- Job: guides the upright rod by which the operator unlocks a broom's angle, stops its lift, and backs the spring that drives it down.
- Datum: a flat upright wall of 2.3 mm sheet. The rod, 9.5 mm in diameter, stands 18 mm in front of it.
- The rod has two 3 mm cross pins with 15 mm between them. The upper one rests on the guide when the rod is down; the lower one must end the lift at 12 mm.
- The spring, 14.5 mm outside and 69 mm long when the rod is down, stands on a washer whose top is 5 mm above the upper pin's underside. It pushes with 15 to 22 N.
- A knob's lower face is 87 mm above the upper pin's underside when the rod is down.
- Pull on the knob: up to 200 N.
- Grit and ice; 12 a year.

The rod needs two bearings in line, one under the spring and one above it. A strip folded into a U gives both, with its back on the wall.

The pins set the lower leg: 15 mm between them less 12 mm of lift leaves 3 mm of sheet. Washer and spring need 74 mm between the legs, so the U is 80 mm high outside and stays below the knob. The legs are 30 mm deep, which leaves 7 mm beyond the holes. Those are 10 mm wide, loose enough for a gritty rod.

The guide is 50 mm wide so that its two M5 screws can sit 17 mm to each side of the rod, where a key passes the spring. A hard pull puts 200 × 15 = 3 N·m on the lower leg, about 40 MPa at the fold. S235 is laser-cut, folded twice and powder coated.

CAD program (CadQuery, mm):

```python
"""Latch guide. z is up. The wall's face is x = -58, and the guide stands out from it toward -x. The rod's axis is x = -76, y = -15; its upper pin rests at z = 503."""

import cadquery as cq

T3 = 3.04
CLEAR = {3: 3.4, 4: 4.5, 5: 5.5, 6: 6.6, 8: 9, 10: 11, 12: 13.5}
LATCH_HOLE = 10
LATCH_GUIDE, GUIDE_ZS, GUIDE_W, GUIDE_L, GUIDE_SCREW_PITCH = (-76, -15), (500, 580), 50, 30, 34
HEAD_RIGHT = -58


def bend_radius(t):
    """Inside radii are one thickness (1.3 from 3 mm)."""
    return t if t < 3 else round(1.3 * t)


(low, high), x = GUIDE_ZS, HEAD_RIGHT - GUIDE_L
inside = bend_radius(T3)
outside = inside + T3

# Section of bent sheet
part = (
    cq.Workplane("XZ", origin=(0, LATCH_GUIDE[1] + GUIDE_W / 2, 0))
    .moveTo(x, low)
    .lineTo(HEAD_RIGHT - outside, low)
    .tangentArcPoint((outside, outside))
    .lineTo(HEAD_RIGHT, high - outside)
    .tangentArcPoint((-outside, outside))
    .lineTo(x, high)
    .lineTo(x, high - T3)
    .lineTo(HEAD_RIGHT - outside, high - T3)
    .tangentArcPoint((inside, -inside))
    .lineTo(HEAD_RIGHT - T3, low + outside)
    .tangentArcPoint((-inside, -inside))
    .lineTo(x, low + T3)
    .close()
    .extrude(GUIDE_W)
)

# Rod holes through both legs
rod_holes = cq.Workplane("XY", origin=(*LATCH_GUIDE, low)).circle(LATCH_HOLE / 2).extrude(high - low)

# Screw holes in the web
screw_holes = (
    cq.Workplane("YZ", origin=(HEAD_RIGHT, LATCH_GUIDE[1], sum(GUIDE_ZS) / 2))
    .rarray(GUIDE_SCREW_PITCH, 1, 2, 1)
    .circle(CLEAR[5] / 2)
    .extrude(-T3)
)

result = part.cut(rod_holes).cut(screw_holes)
```
